A pool cleaner's water motor has six hinged blades, and this is one of them: 360,000 a year.

It hangs in a C-shaped socket of 5.7 mm bore, 17.5 mm from the rotor's axis, and goes in endwise. The socket's mouth passes a plate of up to 2.3 mm. It lets the blade's root swing 46°, from 39° behind the spoke to 7° ahead of it.

The chamber is 48 mm wide level with the rotor's axis, and 47 mm at its floor and at its roof, which is 44.8 mm above the axis. Measured from the rotor's axis, its wall is 45.2 mm away on the driven side and 38.4 mm on the return side. The blade should nearly fill the first and fold well inside the second, because the difference in reach makes the torque. Stones of 15 mm come through, and it has to give way to them.

Pressure across it is 7 kPa running and 17 kPa stalled. It runs in pool water with grit, unlubricated.

Reach decides the shape. With a chord of 27 mm, bowed by 6.5 mm, the tip stands 44.1 mm from the axis when open, 1.1 mm from the wall, and it passes 0.7 mm under the roof. Folded, the bow wraps round the rotor and the reach drops to 35.7 mm. A straight blade of that chord would lie less closely.

The blade is 2.1 mm thick at the middle of its width, and the mould's draft thins it to 1.6 mm at both ends. At stall it carries 17 kPa × 27 × 46.2 mm = 21 N, which bends its root to about 12 MPa. Acetal takes that easily, and slides in its socket on water alone.

The root bead is an oval of 5.3 × 4.4 mm, its long side across the blade, so it cannot pull out through the mouth. The tip ends in a round bead of 3.6 mm, which meets wall and stones without a sharp edge. At 46.2 mm wide it leaves 0.9 mm at each side level with the axis, and 0.4 mm at the roof, where the chamber is narrowest. The mould parts across the middle, with draft both ways.

CAD program (OpenSCAD, mm):

```openscad
// Vane. A bowed blade along +x with an oval root bead and a round tip bead.
//
// The origin is the middle of the root bead, not the rotor's axis; z runs along the socket.

$fn = 96;

DRAFT = 0.6;
VANE_W = 46.2;
SOCKET_R = 2.85;
VANE_CHORD = 27;
VANE_SAG = 6.5;
VANE_T = 2.1;
VANE_TIP_R = 1.8;
VANE_BOW = 2 * atan(2 * VANE_SAG / VANE_CHORD);

t = VANE_T / 2;
bow_r = VANE_CHORD / 2 / sin(VANE_BOW);
lean = VANE_W / 2 * tan(DRAFT);

// A round bead with draft both ways from the mould's parting.
module bead(r) {
    rotate_extrude()
        polygon([
            [0, -VANE_W / 2], [r - lean, -VANE_W / 2], [r, 0],
            [r - lean, VANE_W / 2], [0, VANE_W / 2]
        ]);
}

// The bowed web between the bead centres, thickest at the parting.
module blade() {
    translate([VANE_CHORD / 2, VANE_SAG - bow_r, 0])
        rotate([0, 0, 90 - VANE_BOW])
            rotate_extrude(angle = 2 * VANE_BOW, $fn = 360)
                polygon([
                    [bow_r - t + lean, -VANE_W / 2], [bow_r + t - lean, -VANE_W / 2],
                    [bow_r + t, 0],
                    [bow_r + t - lean, VANE_W / 2], [bow_r - t + lean, VANE_W / 2],
                    [bow_r - t, 0]
                ]);
}

module root_bead() {
    rotate([0, 0, VANE_BOW + 90])
        hull()
            for (x = [-0.45, 0.45])
                translate([x, 0, 0])
                    bead(SOCKET_R - 0.65);
}

union() {
    blade();
    root_bead();
    translate([VANE_CHORD, 0, 0])
        bead(VANE_TIP_R);
}
```
